The front wall of a crawler's camera carrier holds lamps and seals a slowly turning spindle. 120 a year.

Datum: spindle axis on the carrier's front face, distances forward.
- The spindle's bearing, 37 mm outside, stands 2 mm proud; the spindle is then 28 mm, hardened, up to 15 mm, where a 42 mm neck turns.
- M4 threads at ±23, ±23 mm; a lamp wire hole 53.5 mm above the axis.
- Six 1 W LEDs on one 12 mm wide board, at (±47, −31.5), (±48, 31), (±22, 53.5).
- A bezel with a 46 mm hole, set on liquid gasket, covers the board from 10 mm on. It needs nine M2.5 threads: (±36, −40.5), (±56, −17), (±56, 19), (±39, 53.5), (0, 66.5).
- An M4 leak-test port at (−57, 41); a 1 mm deep groove in the bezel's back leads from it into the lamp room.
- Wheels turn 68 mm to each side; a guard rod passes 57 mm below.
- Gas at 0.7 bar inside, water at 1 bar outside.

One plate has to be seal housing, lamp carrier and heat sink, so it is 10 mm of 6061-T6, milled from both sides. The proud bearing ring enters a 37 mm bore 2 mm deep and centres the plate, which puts the seals true to the spindle without dowels.

Two lip seals stand back to back on a 1.5 mm web, a 28 × 35 against gas and a 28 × 38 against water. The outer one needs more depth than the plate has, so a 45.8 mm boss runs forward to 14 mm, 1 mm short of the neck, and also centres the bezel.

A 3 mm deep track takes the LED board against solid metal. O-ring grooves at the back close the spindle bore and the wire hole. The outline stops at 62 mm sideways and 45 mm below the axis, clear of wheels and guard. The M4 heads sink under the bezel. Five notches a side give grip.

The part in CadQuery (millimetres):

```python
"""Lamp plate. x points right, y forward, z up from the spindle axis; the carrier's front face is at y = 192."""

import math
import cadquery as cq


def mirror_u(half):
    return half + [(-p[0], *p[1:]) for p in half[::-1]]


def grid(us, vs):
    return [(u, v) for u in us for v in vs]


PITCH = {2: 0.4, 2.5: 0.45, 3: 0.5, 4: 0.7, 5: 0.8, 6: 1, 8: 1, 10: 1, 16: 1, 24: 1.5}  # ISO 261, fine from M8
CLEARANCE = {2: 2.4, 2.5: 2.9, 3: 3.4, 4: 4.5, 5: 5.5, 6: 6.6}  # ISO 273, medium
CAP_HEAD = {2: 3.8, 2.5: 4.5, 3: 5.5, 4: 7, 5: 8.5, 6: 10}  # ISO 4762
GROOVE = {1.5: (2.1, 1.15), 2: (2.7, 1.5)}  # ISO 3601 face grooves by cord: width, depth
LEAD_IN = 0.5
CENTRE = [(0, 0)]
SEAL_W = 5
BOX_FRONT = 192
LAMP_PLATE = mirror_u([(30, -35, 3.2), (32, -45, 1), (53, -45, 4), (62, -35, 4), (62, 44, 3), (55, 48, 3.2), (33, 72, 5)])
BEZEL_Y = 202
LAMP_BOARD_Y = 199
LAMPS = mirror_u([(47, -31.5), (48, 31), (22, 53.5)])
LAMP_TRACK = mirror_u([LAMPS[0], (42, -16), (42, 16), LAMPS[1], LAMPS[2]])  # middle line of the lamp board
LAMP_BOARD_W = 12
LAMP_WIRES, TEST_PORT = [(0, 53.5)], [(-57, 41)]
BEZEL_SCREWS = mirror_u([(36, -40.5), (56, -17), (56, 19), (39, 53.5)]) + [(0, 66.5)]
PLATE_SCREWS = grid((-23, 23), (-23, 23))
GRIP_NOTCHES, GRIP_NOTCH_D, GRIP_NOTCH_L = grid((-65, 65), range(-26, 35, 15)), 10, 6.5  # the bezel continues them beyond the seam
ROLL_BORE = 37
ROLL_WEB, BEZEL_BORE = (199.5, 201), 46  # two seals stand back to back on this web


def discs(y, depth, d, points=CENTRE):
    """Round tools from y backwards, or forwards with a negative depth."""
    return cq.Workplane("XZ", origin=(0, y, 0)).pushPoints(points).circle(d / 2).extrude(depth)


def strip(y, depth, points, width):
    """A round-ended slot for each stretch of a line of points."""
    return [
        cq.Workplane("XZ", origin=((a[0] + b[0]) / 2, y, (a[1] + b[1]) / 2))
        .slot2D(math.dist(a, b) + width, width, math.degrees(math.atan2(b[1] - a[1], b[0] - a[0])))
        .extrude(depth)
        for a, b in zip(points, points[1:])
    ]


def ring_groove(centre, ring_bore, cord=1.5):
    """A face groove in the back of the plate."""
    width, depth = GROOVE[cord]
    return (
        cq.Workplane("XZ", origin=(0, BOX_FRONT, 0))
        .pushPoints(centre)
        .circle((ring_bore + cord + width) / 2)
        .circle((ring_bore + cord - width) / 2)
        .extrude(-depth)
    )


plate = (
    cq.Workplane("XZ", origin=(0, BOX_FRONT, 0))
    .polyline([(u, v) for u, v, size in LAMP_PLATE])
    .close()
    .extrude(BOX_FRONT - BEZEL_Y)
)
for u, v, size in LAMP_PLATE:
    corner = cq.selectors.NearestToPointSelector((u, (BOX_FRONT + BEZEL_Y) / 2, v))
    plate = plate.edges("|Y").edges(corner).fillet(size)

boss_end = ROLL_WEB[1] + SEAL_W
plate = plate.union(discs(BEZEL_Y, BEZEL_Y - boss_end, BEZEL_BORE - 0.2))
plate = plate.faces(">Y").edges().chamfer(LEAD_IN)

for slot in strip(BEZEL_Y, BEZEL_Y - LAMP_BOARD_Y, LAMP_TRACK, LAMP_BOARD_W + 0.6):
    plate = plate.cut(slot)
plate = plate.cut(discs(BEZEL_Y, GRIP_NOTCH_L, GRIP_NOTCH_D, GRIP_NOTCHES))

spindle_bore = (
    cq.Workplane("XY")
    .polyline([
        (0, BOX_FRONT),
        (ROLL_BORE / 2 + LEAD_IN, BOX_FRONT),  # the front roll bearing is its pilot
        (ROLL_BORE / 2, BOX_FRONT + LEAD_IN),
        (ROLL_BORE / 2, BOX_FRONT + 2),
        (35.6 / 2, BOX_FRONT + 2),  # shaft seal 28 x 35
        (35 / 2, BOX_FRONT + 2.3),
        (35 / 2, ROLL_WEB[0]),
        (31 / 2, ROLL_WEB[0]),
        (31 / 2, ROLL_WEB[1]),
        (38 / 2, ROLL_WEB[1]),  # shaft seal 28 x 38
        (38 / 2, boss_end - LEAD_IN),
        (38 / 2 + LEAD_IN, boss_end),
        (0, boss_end),
    ])
    .close()
    .revolve(360, (0, 0), (0, 1))
)
plate = plate.cut(spindle_bore)

plate = plate.cut(discs(BOX_FRONT, BOX_FRONT - LAMP_BOARD_Y, 7, LAMP_WIRES))
plate = plate.cut(ring_groove(CENTRE, 42))
plate = plate.cut(ring_groove(LAMP_WIRES, 11))

# Counterbored clearance holes
plate = plate.cut(discs(BEZEL_Y, 5, CAP_HEAD[4] + 0.6, PLATE_SCREWS))
plate = plate.cut(discs(BEZEL_Y, BEZEL_Y - BOX_FRONT, CLEARANCE[4], PLATE_SCREWS))

# Threads; under a blind one the tap drill runs two pitches further
plate = plate.cut(discs(BEZEL_Y, 6, 2.5, BEZEL_SCREWS))
plate = plate.cut(discs(BEZEL_Y, 6 + 2 * PITCH[2.5], 2.5 - PITCH[2.5], BEZEL_SCREWS))
plate = plate.cut(discs(BEZEL_Y, BEZEL_Y - BOX_FRONT, 4, TEST_PORT))

result = plate
```
